- Closes the oil reservoir at the rear of a vacuum pump and holds its felts. It is opened at service, at most every three years, with the pump still on the instrument.
- Depths run inward from the pump's rear face, on the shaft axis:
  - recess 45.2 mm across, 1.5 mm deep, with an O-ring of 40 mm bore and 2 mm cord
  - thread M40 × 1 from 1.5 to 8 mm
  - ledge at 10 mm, which the innermost felt must touch
- Four felts, each 35 mm across and 3 mm thick, lie in one stack.
- A spinning nut, 9 mm across at its tip, ends 2 mm inside the rear face.
- The collar of the neighbouring outlet fitting comes within 25.5 mm of the axis.
- Air pressure outside, about 1 mbar and oil inside; 80 °C in bake-out.
- Make 600 a year.

A screwed cup lets one spanner open the reservoir and bring the felts out with it. It is turned from 6061-T6 bar.

- **Cup:** 35 mm across and 11.5 mm deep for 12 mm of felt. The last felt stands 0.5 mm out and touches the ledge, while the rim stops 0.5 mm short, so the flange seats first.
- **Flange:** 48 mm across. It covers the O-ring's recess and meets metal on a ring 1.4 mm wide, which sets the squeeze at 0.5 of 2 mm. It stays 1.5 mm from the outlet fitting's collar.
- **Floor:** 3 mm thick and 4 mm clear of the spinning nut. Air pressure bends it with about 1.24 × 0.1 × (17.5 / 3)² = 4 MPa.
- **Spanner holes:** six, 2.5 mm across and 2.5 mm deep, on a 41 mm circle outside the cup. Over the cup they would leave only 0.5 mm of floor.
- **Thread:** M40 × 1, with a 2 mm relief under the flange so that it screws fully home.

The model, in FreeCAD:

```python
"""Oil cover."""

import math

import FreeCAD as App
import Part
from FreeCAD import Vector


def polar(r, angle):
    return r * math.cos(math.radians(angle)), r * math.sin(math.radians(angle))


def circle_of(r, count, start=0):
    return [polar(r, start + k * 360 / count) for k in range(count)]


OIL_X, OIL_THREAD, OIL_FLANGE, OIL_FLANGE_T = -43, 40, 48, 5  # thread M40 x 1
FELT_D = 35
FELT_T = 3
FELTS = 4
SPANNER_D = 2.5
SPANNER_DEEP = 2.5
OIL_PINS = circle_of(20.5, 6)
BASE_L = 53
OIL_COVER_L, CUP_FLOOR = OIL_X + BASE_L - 0.5, OIL_X + BASE_L - FELTS * FELT_T
FLANGE_CHAMFER, THREAD_CHAMFER = 0.5, 0.7
RELIEF_D, RELIEF_L = OIL_THREAD - 1.5, 2


def turned(outline):
    """A body of revolution from (radius, z) points."""
    points = [Vector(r, 0, z) for r, z in outline]
    face = Part.Face(Part.makePolygon(points + points[:1]))
    return face.revolve(Vector(0, 0, 0), Vector(0, 0, 1), 360)


cover = turned([
    (0, -OIL_FLANGE_T),
    (OIL_FLANGE / 2 - FLANGE_CHAMFER, -OIL_FLANGE_T),
    (OIL_FLANGE / 2, -OIL_FLANGE_T + FLANGE_CHAMFER),
    (OIL_FLANGE / 2, 0),
    (RELIEF_D / 2, 0),
    (RELIEF_D / 2, RELIEF_L),
    (OIL_THREAD / 2, RELIEF_L),
    (OIL_THREAD / 2, OIL_COVER_L - THREAD_CHAMFER),
    (OIL_THREAD / 2 - THREAD_CHAMFER, OIL_COVER_L),
    (FELT_D / 2, OIL_COVER_L),
    (FELT_D / 2, CUP_FLOOR),
    (0, CUP_FLOOR),
])
pins = [Part.makeCylinder(SPANNER_D / 2, SPANNER_DEEP, Vector(x, y, -OIL_FLANGE_T)) for x, y in OIL_PINS]

result = cover.cut(pins)
Part.show(result)
```
